Design the front of a desk drawer that closes flush in its frame.

- Opening: 244 mm wide and 156 mm high. Aim for an even gap at the sides; the front must not jam in a damp season, when timber swells about 1.1% across its grain.
- The drawer's sides are 10 mm thick and meet the front at its ends. No joint may show from outside.
- The drawer's bottom is 6 mm plywood, with its underside 8 mm above the front's lower edge.
- A wooden pull, 44 mm high, sits in the middle of the face. It has pilot holes for two 4 mm screws, 96 mm apart and 28 mm above its own lower edge, and is fixed from inside.
- A hard tug on the pull is 200 N, and must pass to the sides.
- 240 a year, for a small joinery with a router.

Grain direction comes first. Laid horizontally, the pine hardly changes in width, so 242.5 mm leaves a steady 0.75 mm a side. All the swelling is in height: 1.1% of 153.5 mm is 1.7 mm, under a 2.5 mm gap.

The tug tries to pull the front off the sides. Dovetails resist that by shape, even if the glue fails. I cut six sockets in each end, 12 mm deep from the back, in a board 20 mm thick. That leaves 8 mm of unbroken face. The sockets keep the router cutter's round corners and 8° slope.

The groove for the bottom is 6.2 mm wide and 4 mm deep and runs straight through. Its ends fall within the lowest sockets, where the sides cover them.

Two 4.5 mm holes for the pull's screws lie 82.75 mm above the lower edge, countersunk at the back so that the heads stay out of the drawer. The face's edges are rounded to 1.5 mm.

CAD program (FreeCAD, mm):

```python
"""Middle drawer front, lying on its face: X along the grain from the middle, Y up from the lower edge, Z from the face to the back."""

from math import radians, tan
import FreeCAD as App
import Part
from FreeCAD import Vector

STOCK = 22  # thickness of the planed frame timber; all pine is dried to 9 % moisture
PEDESTAL_W = 288
MIDDLE_H = 156  # drawer opening
EASE = 1.5  # radius on the face's edges
PLY = 6  # thickness of the drawer's bottom
PLAY = 0.2
GROOVE_W = PLY + PLAY
SIDE_GAP = 0.75
MIDDLE_GAP = 2.5  # over a drawer, which swells by 1.1 % of its height in a damp season
FRONT_T = 20
SIDE_T = 10
BOTTOM_Z = 8
DRAWER_GROOVE_D = 4
TAIL_L = 12
TAIL_NECK = 12
TAIL_ANGLE = 8
TAIL_FIRST = 13
TAIL_PITCH = 26
SOCKET_R = 4.5
PULL_H = 44
PULL_SCREW_PITCH, PULL_SCREW_Y = 96, 28
SCREW_D, SCREW_CLEAR = 4, 4.5
OPENING_W = PEDESTAL_W - 2 * STOCK
FLARE = TAIL_L * tan(radians(TAIL_ANGLE))
BOTH = (-1, 1)
DRAWER_W = OPENING_W - 2 * SIDE_GAP
DRAWER_H = MIDDLE_H - MIDDLE_GAP


def tails(side_h):
    """Heights of the dovetails, evenly spaced."""
    spread = side_h - 2 * TAIL_FIRST
    gaps = round(spread / TAIL_PITCH)
    return [TAIL_FIRST + k * spread / gaps for k in range(gaps + 1)]


pull_screws = [(s * PULL_SCREW_PITCH / 2, (DRAWER_H - PULL_H) / 2 + PULL_SCREW_Y) for s in BOTH]

groove = Part.makeBox(
    DRAWER_W,
    GROOVE_W,
    DRAWER_GROOVE_D,
    Vector(-DRAWER_W / 2, BOTTOM_Z + PLY / 2 - GROOVE_W / 2, FRONT_T - DRAWER_GROOVE_D),
)

# dovetail sockets
socket_z = FRONT_T - TAIL_L
half_w = TAIL_NECK / 2 + FLARE
corner_x = SIDE_T - SOCKET_R  # the corner cones stand upright on these centres
corner_y = half_w - SOCKET_R

across = Part.Face(Part.makePolygon([
    Vector(-corner_x, -half_w, socket_z),
    Vector(-corner_x, half_w, socket_z),
    Vector(-corner_x, half_w - FLARE, FRONT_T),
    Vector(-corner_x, -half_w + FLARE, FRONT_T),
    Vector(-corner_x, -half_w, socket_z),
])).extrude(Vector(2 * corner_x, 0, 0))
along = Part.Face(Part.makePolygon([
    Vector(-SIDE_T, -corner_y, socket_z),
    Vector(SIDE_T, -corner_y, socket_z),
    Vector(SIDE_T - FLARE, -corner_y, FRONT_T),
    Vector(-SIDE_T + FLARE, -corner_y, FRONT_T),
    Vector(-SIDE_T, -corner_y, socket_z),
])).extrude(Vector(0, 2 * corner_y, 0))

corners = []
for sx, sy, turn in ((1, 1, 0), (-1, 1, 90), (-1, -1, 180), (1, -1, 270)):
    corner = Part.makeCone(SOCKET_R, SOCKET_R - FLARE, TAIL_L, Vector(0, 0, 0), Vector(0, 0, 1), 90)
    corner.Placement = App.Placement(
        Vector(sx * corner_x, sy * corner_y, socket_z), App.Rotation(Vector(0, 0, 1), turn)
    )
    corners.append(corner)

socket = across.multiFuse([along] + corners).removeSplitter()
sockets = [socket.translated(Vector(s * DRAWER_W / 2, y, 0)) for s in BOTH for y in tails(DRAWER_H)]

front = Part.makeBox(DRAWER_W, DRAWER_H, FRONT_T, Vector(-DRAWER_W / 2, 0, 0))
front = front.makeFillet(EASE, [e for e in front.Edges if e.BoundBox.ZMax < EASE])
front = front.cut(groove)
for tool in sockets:
    front = front.cut(tool)

for x, y in pull_screws:
    front = front.cut(Part.makeCylinder(SCREW_CLEAR / 2, FRONT_T, Vector(x, y, 0)))
    front = front.cut(Part.makeCone(0, SCREW_D, SCREW_D, Vector(x, y, FRONT_T - SCREW_D)))

result = front.removeSplitter()
Part.show(result)
```
